A servo motor carries a small label for service entries on one side of its housing, one per motor and 12,000 a year. Along the shaft from the mounting face, another label ends at 141.5 mm and the housing's painted face at 174 mm; across it, the face is crowned to a radius of 145 mm and ends at a corner channel 31 mm to each side of its middle. The surface can reach 115 °C, and cleaning water and oil get on it.

The label has to lie flat on a curved, hot, painted face and stay there. Self-adhesive polyester film, 0.25 mm thick, bends to the crown easily: over half the label's width the face falls away by only 1.8 mm. The film also stands the heat and the washing.

It measures 19 mm along the shaft and 45 mm across. Centred at 157.5 mm, it keeps 6.5 mm from the label in front and 7 mm from the housing's rear edge. Across the face it stops 8.5 mm short of the corner channels, so no edge hangs over a bend where it could lift. The corners are rounded by 0.5 mm. A rule die cuts it from the roll, and nothing needs forming beforehand.

The model, in CadQuery:

```python
"""Service label."""

import cadquery as cq

CROWN_R = 145
LABEL_T = 0.25
SERVICE_LABEL = (19, 45, 0.5)


def crowned_label(length, width, corner):
    """It follows the housing's crown."""
    crown = (
        cq.Workplane("YZ", origin=(-length, 0, -CROWN_R))
        .circle(CROWN_R + LABEL_T)
        .circle(CROWN_R)
        .extrude(2 * length)
    )
    outline = cq.Workplane("XY").box(length, width, 6).edges("|Z").fillet(corner)
    return crown.intersect(outline)


result = crowned_label(*SERVICE_LABEL)
```
